The motor driver chip of a small indoor robot gives off about 1 W while driving and has to be cooled in still air of up to 35 °C, with its metal tab below 90 °C. The chip stands upright on a circuit board 1.6 mm thick; it is 20 mm wide, its tab is 1.6 mm thick and runs from 5.2 to 22.8 mm above the board, with an M3 screw 20 mm up on the centreline, and the board has a 2.9 mm hole 2.3 mm behind the tab's back face for an M2.5 screw from below. The board ends 9.5 mm behind that face, a neighbouring screw head limits the width to 30 mm, and 200 coolers are needed a year.

One watt in still air needs surface more than mass. I saw a 24 mm length from finned 6063 bar, drill and tap it, and anodise it black so that it radiates better.

The section is 23.2 mm wide, with six fins 1.2 mm thick reaching 8.5 mm behind the tab, inside the board's edge. The outer two also run 6.5 mm forward beside the chip, with 0.4 mm of clearance on each side. The exposed surface is about 30 cm². At 10 W/m²K, 1 W raises it by 33 K, to about 68 °C in the warmest air.

Between the middle fins the base thickens from 2.5 to 4.6 mm. That web gives the M3 tab screw its thread. It also leaves 1 mm of metal on each side of the M2.5 thread in its foot, which holds the sink to the board, so the chip's leads don't carry it.

CAD program (CadQuery, mm):

```python
"""Heat sink."""

import cadquery as cq

SINK_W = 23.2
SINK_H = 24
SINK_BASE = 2.5
SINK_FIN_L = 6
SINK_WING_L = 6.5
SINK_FIN_T = 1.2
SINK_FINS = 6
SINK_WEB, SINK_THREAD_L, SINK_TAP_DRILL = 4.6, 4.5, 2.05  # between the middle fins, tapped for the chip and for a screw from under the board
BRIDGE_SCREW_Z = 20


def sink_outline():
    """Six fins behind the base, the outer two running on forward beside the chip."""
    pitch, points = (SINK_W - SINK_FIN_T) / (SINK_FINS - 1), []
    for k in range(SINK_FINS):
        y = SINK_W / 2 - k * pitch
        before, after = (SINK_WEB if gap == SINK_FINS / 2 else SINK_BASE for gap in (k, k + 1))
        points += [(-before, y), (-SINK_BASE - SINK_FIN_L, y), (-SINK_BASE - SINK_FIN_L, y - SINK_FIN_T), (-after, y - SINK_FIN_T)]
    wing = [(SINK_WING_L, SINK_W / 2), (SINK_WING_L, SINK_W / 2 - SINK_FIN_T), (0, SINK_W / 2 - SINK_FIN_T)]
    return points[1:-1] + [(x, -y) for x, y in wing] + wing[::-1]


sink = cq.Workplane("XY").polyline(sink_outline()).close().extrude(SINK_H)
bridge_hole = cq.Workplane("YZ").center(0, BRIDGE_SCREW_Z).circle(1.5).extrude(SINK_BASE + SINK_FIN_L, both=True)
screw_hole = (
    cq.Workplane("XY", origin=(-SINK_WEB / 2, 0, 0))
    .circle(1.25)
    .extrude(SINK_THREAD_L)
    .circle(SINK_TAP_DRILL / 2)
    .extrude(SINK_THREAD_L + 1.5)
) if False else (
    cq.Workplane("XY", origin=(-SINK_WEB / 2, 0, 0))
    .circle(1.25)
    .extrude(SINK_THREAD_L)
    .union(cq.Workplane("XY", origin=(-SINK_WEB / 2, 0, 0)).circle(SINK_TAP_DRILL / 2).extrude(SINK_THREAD_L + 1.5))
)

result = sink.cut(bridge_hole).cut(screw_hole)
```
